At 8,000 rpm this part carries half of a rotary transformer and a circuit board. Datum: the rear face of the core's head, which it is clamped against; positive toward the drill, sizes in mm.

- Core: pilot 56.94 across, six M3 threads on a 67 circle from 30°, a 3 mm dowel at 60° on that circle
- Transformer half, behind: four ferrite segments forming a ring 94 to 126 across and 7 thick, front face at −4.1. With coils it weighs 176 g, centred near radius 55. Ferrite may bear no hoop tension.
- Board, in front: 78 to 127 across, with its insulator 2.1 thick, parts 2 high; M2.5 screws on an 86 circle from 45°
- Coil leads pass forward at radius 51.75, 90°, and radius 59.25, 270°
- Still parts: a hub 66 to 88 across with its face at −5, a cover at +6.5, a wall 155 across
- Yearly need: 20

The ferrite and coils pull outward with 0.176 × 0.055 × 838² = 6.8 kN, and the disc has to hold them. 7075-T6 is strong and light, and turns from bar.

A rear rim, 126.2 inside and 132 outside, reaches 6 mm back round the segments. Its 2.9 × 6 section sees 6,800/(2π × 17.4) = 62 MPa in hoop, plus about 8 from its own weight. The ferrite only leans on it.

The plate is 4 thick, which leaves 1 mm to the still hub. Screw heads have no room there, so the six M3 holes are countersunk. A 57 mm bore centres the disc and the dowel clocks it.

In front, a 2 mm thick rim rises 5 mm. It guards the board, whose parts reach 4.1, and stays 1.5 from the cover. Two 7 mm windows pass the coil leads.

The part in CadQuery (millimetres):

```python
"""Rotor disc. Its rear rim carries the ferrite segments' 7 kN at 8000 rpm, its front rim guards the board.

z points toward the drill. The brief's datum, the rear face of the core's head, is at z = -17.5 (HEAD_BACK).
"""

import math
import cadquery as cq

GLUE = 0.1
BREAK, LEAD = 0.3, 0.5
CLEAR = {2.5: 2.9, 3: 3.4, 4: 4.5, 5: 5.5}
SUNK_SEAT = {3: 6.9, 4: 9.2}
INNER_LAND = 57
HEAD_BACK = -17.5
FERRITE_D = 126
POWER_COIL = (99.5, 107.5)
SUPPLY_COIL = (116, 121)
FERRITE_PLAY = 0.2
LEAD_WINDOW = 7
COIL_EXITS = ((sum(POWER_COIL) / 4, 90), (sum(SUPPLY_COIL) / 4, 270))  # radius, angle
DISC_D, DISC_T, DISC_BAND, DISC_RIM, RIM_BORE = 132, 4, 6, 5, 128
DISC_BACK = HEAD_BACK - DISC_T
DISC_CIRCLE, DISC_SCREWS, DISC_SCREW_ANGLE, DISC_DOWEL = 67, 6, 30, 60
SMALL_DOWEL = (3, 8)
ROTOR_BOARD_CIRCLE = 86
ROTOR_BOARD_SCREW = (2.5, 6)
BOARD_SCREWS = 4
ROTOR_BOARD_ANGLE = 45


def polar(radius, angle, across=0.0):
    """x and y of a point at this radius and angle, moved square to the radius by across."""
    c, s = math.cos(math.radians(angle)), math.sin(math.radians(angle))
    return radius * c - across * s, radius * s + across * c


def circle_of(diameter, count, first=0):
    return [polar(diameter / 2, first + 360 * k / count) for k in range(count)]


ROTOR_SCREW_AT = circle_of(ROTOR_BOARD_CIRCLE, BOARD_SCREWS, ROTOR_BOARD_ANGLE)
DISC_SCREW_AT, DISC_DOWEL_AT = circle_of(DISC_CIRCLE, DISC_SCREWS, DISC_SCREW_ANGLE), polar(DISC_CIRCLE / 2, DISC_DOWEL)
LEAD_WINDOW_AT = [polar(*exit) for exit in COIL_EXITS]


def rotor_disc_blank():
    front, back, band = HEAD_BACK + DISC_RIM, DISC_BACK - DISC_BAND, FERRITE_D + FERRITE_PLAY
    corners = ((DISC_D, front), (DISC_D, back), (band, back), (band, DISC_BACK), (INNER_LAND, DISC_BACK),
               (INNER_LAND, HEAD_BACK), (RIM_BORE, HEAD_BACK), (RIM_BORE, front))
    bore_edges = cq.selectors.RadiusNthSelector(0)
    return (
        cq.Workplane("XZ")
        .polyline([(d / 2, z) for d, z in corners])
        .close()
        .revolve(360, (0, 0), (0, 1))
        .faces("<Z or >Z").edges().chamfer(LEAD)
        .edges(bore_edges).edges(">Z").chamfer(LEAD)
        .edges(bore_edges).edges("<Z").chamfer(BREAK)
    )


# the back plane looks along -z, so its y runs against the part's y
back_plane = cq.Plane(origin=(0, 0, DISC_BACK), xDir=(1, 0, 0), normal=(0, 0, -1))
disc = (
    rotor_disc_blank()
    .copyWorkplane(cq.Workplane(back_plane))
    .pushPoints([(x, -y) for x, y in DISC_SCREW_AT])
    .cskHole(CLEAR[3], SUNK_SEAT[3], 90, depth=DISC_T)
)
for d, points in ((SMALL_DOWEL[0] + GLUE, [DISC_DOWEL_AT]), (ROTOR_BOARD_SCREW[0], ROTOR_SCREW_AT), (LEAD_WINDOW, LEAD_WINDOW_AT)):
    holes = cq.Workplane("XY", origin=(0, 0, DISC_BACK)).pushPoints(points).circle(d / 2).extrude(DISC_T)
    disc = disc.cut(holes)

result = disc
```
